The underside of a robot's shoulder has an access bore for the reducer's screws. It needs a removable cover, seen from below by anyone at the bench.

- Bore: 88 mm diameter. The screw heads inside start 16 mm up.
- Round the bore: a machined flat face, 120 mm across.
- Four M4 threads, 10 mm deep, on a 98 mm circle, evenly spaced.
- The cover should centre itself, so that its rim runs true with the round hub.
- Nothing may project from its lower face, because the arm sweeps over fixtures at up to 450°/s.
- It carries no load and seals no grease, but must not rattle.
- White, to match the arm. 300 a year.

Flush screws and self-centring settle this one. It is a disc of 6061, turned in two chuckings, then drilled, countersunk and painted white.

A spigot of 87.8 mm enters the bore by 3 mm, with 0.1 mm of play all round and 13 mm left to the screw heads. It centres the rim without relying on the screws.

The rim is 110 mm across and 6 mm thick, which takes an M4 countersunk head with metal to spare beneath it. Four 4.5 mm holes lie on the 98 mm circle. Their 9 mm countersinks end 1.5 mm inside the rim, so the lower edge gets a chamfer of only 1 mm.

It weighs about 0.2 kg. A disc of 3 mm sheet would weigh under 0.1 kg and could still sink the 2.5 mm heads, but it has no spigot to centre it.

CAD program (CadQuery, mm):

```python
"""Shoulder cap."""

import cadquery as cq

CLEAR = {3: 3.4, 4: 4.5, 5: 5.5, 6: 6.6, 8: 9.0}
LEAD_IN = 0.5  # chamfer on bores, spigots and shaft ends

SHOULDER_ACCESS = 88
SHOULDER_CAP_D = 110
SHOULDER_CAP_T = 6
CAP_SPIGOT = 3

r, spigot, c = SHOULDER_CAP_D / 2, SHOULDER_ACCESS / 2 - 0.1, LEAD_IN
cap = (
    cq.Workplane("XY")
    .circle(r)
    .extrude(-SHOULDER_CAP_T)
    .faces("<Z")
    .edges()
    .chamfer(1)
    .faces(">Z")
    .workplane()
    .circle(spigot)
    .extrude(CAP_SPIGOT)
    .faces(">Z")
    .edges()
    .chamfer(c)
    .faces("<Z")
    .workplane()
    .polarArray(98 / 2, 0, 360, 4)
    .cskHole(CLEAR[4], 9, 90)
)

result = cap
```
